Two of these hold the fixed end of a lift cylinder on a welded tractor frame, one on each side of the cylinder's eye.

Datum: the pin's axis, which is level.

- Pin 19.95 mm. The ears' inner faces are 35 mm apart.
- They stand on a flat steel seat 65.5 mm below the axis. It reaches 88 mm forward and 12 mm rearward of the axis, and is 76 mm wide.
- The cylinder lies forward and rises toward the arm by 6 to 12° as it works. Its barrel, 48 mm in diameter, is too wide to pass between the ears and begins 30 mm from the axis. It pulls with 12.3 kN and can push with 20 kN; a pair shares this.
- The pin's 29 mm head and a 10 × 24 mm keeper just below it bear on the outer face.
- The frame cannot be machined after welding.
- 240 a year, outdoors.

The seat lies almost wholly ahead of the pin, and that decides the shape. The foot runs from 80 mm in front of the axis to 4 mm behind it, so all of it stands on the seat with room to weld round its ends.

I cut it from 12.7 mm S355 plate. Each ear takes 10 kN when the cylinder pushes. At 36 mm below the pin the neck is at least 43 mm wide, and 10 kN × 36 mm on 12.7 × 43 mm gives about 92 MPa. A 30 mm radius leads the neck into the foot. In the hole, 10 kN / (20 × 12.7 mm) is 40 MPa.

The head is 48 mm wide, enough for pin head and keeper, and stays 5 mm clear of the barrel. The hole is reamed to 20.2 mm before welding, so that a mandrel can line up a pair and still slide out. Both rims have a 0.5 mm lead-in.

CAD program (build123d, mm):

```python
"""Cylinder ear, drawn lying flat: the pin's axis is z, y is up on the frame, and the cylinder lies toward -x."""

from build123d import *

T13 = 12.7
BEAM = (101.6, 101.6, 4, 8)
BEAM_HALF = BEAM[0] / 2
BEAM_Z = 461
LIFT_AT = (212, -440, 466)  # the arm's pivot; only its height, the last figure, counts here
EYE_PIN = 20
LEAD_IN = 0.5
MANDREL_PLAY = 0.2  # the frame fits no machine: its pin holes are finished first, this much over size, and welded in line on a mandrel
REAR_EYE = (325, 124)


def outline(corners, lobes=(), blend=0):
    """A sketch through corners (x, y) or (x, y, radius), with round lobes (x, y, radius) blended in."""
    with BuildSketch() as sketch:
        turn = sum(a[0] * b[1] - a[1] * b[0] for a, b in zip(corners, [*corners[1:], corners[0]]))
        Polygon(*[tuple(c[:2]) for c in (corners if turn > 0 else corners[::-1])], align=None)
        for x, y, *radius in corners:
            if radius:
                fillet(sketch.vertices().sort_by_distance((x, y, 0))[0], radius[0])
        plain = [Vector(v) for v in sketch.vertices()]
        for x, y, radius in lobes:
            with Locations((x, y)):
                Circle(radius)
        if blend:
            crossings = [v for v in sketch.vertices() if all((Vector(v) - p).length > 0.01 for p in plain)]
            fillet([v for v in crossings if sum(e.geom_type == GeomType.LINE and e.distance_to(v) < 0.001 for e in sketch.edges()) == 1], blend)
    return sketch.sketch


def mouths(piece, d):
    """The rims of the holes of diameter d."""
    return piece.edges().filter_by(GeomType.CIRCLE).filter_by(lambda edge: edge.is_closed and abs(2 * edge.radius - d) < 0.001)


drop = LIFT_AT[2] + REAR_EYE[1] - BEAM_Z - BEAM_HALF - T13
with BuildPart() as ear:
    extrude(outline([(-80, -drop), (4, -drop), (24, -20, 30), (24, 24, 23), (-24, 24, 23), (-26, -36, 30), (-80, 10 - drop, 4)]), T13 / 2, both=True)
    Hole((EYE_PIN + MANDREL_PLAY) / 2)
    chamfer(mouths(ear, EYE_PIN + MANDREL_PLAY), LEAD_IN)

result = ear.part
```
